A gripper holds sheets of roof mesh by spreading two hook plates apart. This part is its backbone: it carries the fixed hook plate and guides the moving one.

Datum: the axis of the motor that turns the gripper, and the top of the motor's mounting plate (140 × 124 mm), to which the part is welded.
- The fixed hook plate is welded on at x = +310.
- The moving hook plate's inner face travels from x = −310 to −230. It is guided by a square bar, 38 mm over its flats and 330 long, which reaches inward from it with its axis 25 mm above the mounting plate.
- A cylinder 87 mm above the mounting plate spreads the hooks with up to 6 kN. The mesh resists up to 158 mm above it. The cylinder pushes off a lug, 80 mm wide and 9.5 thick, which is welded across the top of this part at x = −30 to −20.5.
- Sheets weigh up to 50 kg.
- Gritty, wet; 40 a year.

The moving bar needs a straight square guide and the fixed plate a stiff arm. One length of box section is both: the bar slides inside it. I saw it from S355, 50 × 50 × 4.8 mm, and weld it flat on the mounting plate, which puts its axis at the required 25 mm.

Inside it is 40.5 mm square. The 38 mm bar has 1.2 mm on each side, loose enough to keep sliding with grit and some weld distortion.

The beam is 530 mm long, from x = −220 to +310. Its free end stops 10 mm short of the moving plate when that is drawn in. With the gripper open, 240 mm of the bar are still inside.

The mesh resists 133 mm above the beam's axis, so 6 kN bend the beam with 0.8 kNm between the cylinder and the fixed plate. With the thrust that gives about 80 MPa, and the section is chosen to fit the bar more than for strength. Both ends are cut square; there are no holes.

CAD program (CadQuery, mm):

```python
"""Gripper beam. Drawn on end: z runs along the brief's x from the free end at x = -220, and the origin lies on the beam's axis, 25 above the mounting plate."""

import cadquery as cq

GRIP_BEAM = (50, 50, 4.76)
GRIP_HALF = 310
GRIP_STROKE = 80


def box_section(w, h, wall, length):
    outer = cq.Workplane("XY").rect(w, h).extrude(length).edges("|Z").fillet(2 * wall)
    inner = cq.Workplane("XY").rect(w - 2 * wall, h - 2 * wall).extrude(length).edges("|Z").fillet(wall)
    return outer.cut(inner)


result = box_section(*GRIP_BEAM, 2 * GRIP_HALF - GRIP_STROKE - 10)
```
